- Closes an upright joint between two curved guard sheets round a robot's base, from outside.
- Sheets: 2 mm thick, 332 mm outside radius, 240 mm high. They stop 8 mm apart.
- Datum: their lower edge, and the middle of the gap.
- Behind the gap stands a loose bar with M6 threads at 38, 128 and 218 mm. The sheets are to be gripped between bar and strip.
- Up to about 20 mm, the base's own rim stands behind the gap. Nothing may stand above the sheets.
- Load: knocks and the sheets' own spring; weld spatter lands on it.
- Three joints on each robot, 4500 strips a year.

A flat strip is enough. Across its 24 mm width the guard falls away by only 0.2 mm at the edges, and the screws pull that up, so rolling it would gain nothing.

At 24 mm wide it covers the 8 mm gap and laps each sheet by 8 mm. It is 2 mm S235, cut by laser in one pass with its three 6.6 mm holes. The M6 screws run down the gap with 1 mm to spare on either side, so the sheets need no holes of their own here and can shift a little before they are gripped.

The strip runs from 24 mm to the sheets' top edge, 216 mm in all. A slot a few millimetres high stays open between it and the rim. Its corners are rounded to 2 mm. All three joints take the same strip.

CAD program (FreeCAD, mm):

```python
"""Seam strip, drawn in its place on the robot: x counts from the base's upright axis, y from the middle of the gap
and z from the base's underside. The sheets' lower edge is z = 42."""

import FreeCAD as App
import Part
from FreeCAD import Vector

X = Vector(1, 0, 0)
CLEAR = {3: 3.4, 4: 4.5, 5: 5.5, 6: 6.6, 8: 9, 10: 11, 12: 13.5, 16: 17.5, 20: 22}
GUARD_RADIUS, GUARD_Z, GUARD_SHEET = 330, (42, 282), 2

SEAM_Z = (80, 170, 260)

strip = Part.makeBox(GUARD_SHEET, 24, GUARD_Z[1] - 66, Vector(GUARD_RADIUS + GUARD_SHEET, -12, 66))
strip = strip.makeFillet(2, [e for e in strip.Edges if e.BoundBox.XLength > GUARD_SHEET / 2])

holes = [
    Part.makeCylinder(CLEAR[6] / 2, GUARD_SHEET + 2, Vector(GUARD_RADIUS + GUARD_SHEET - 1, 0, z), X)
    for z in SEAM_Z
]
strip = strip.cut(holes)

result = strip
Part.show(result)
```
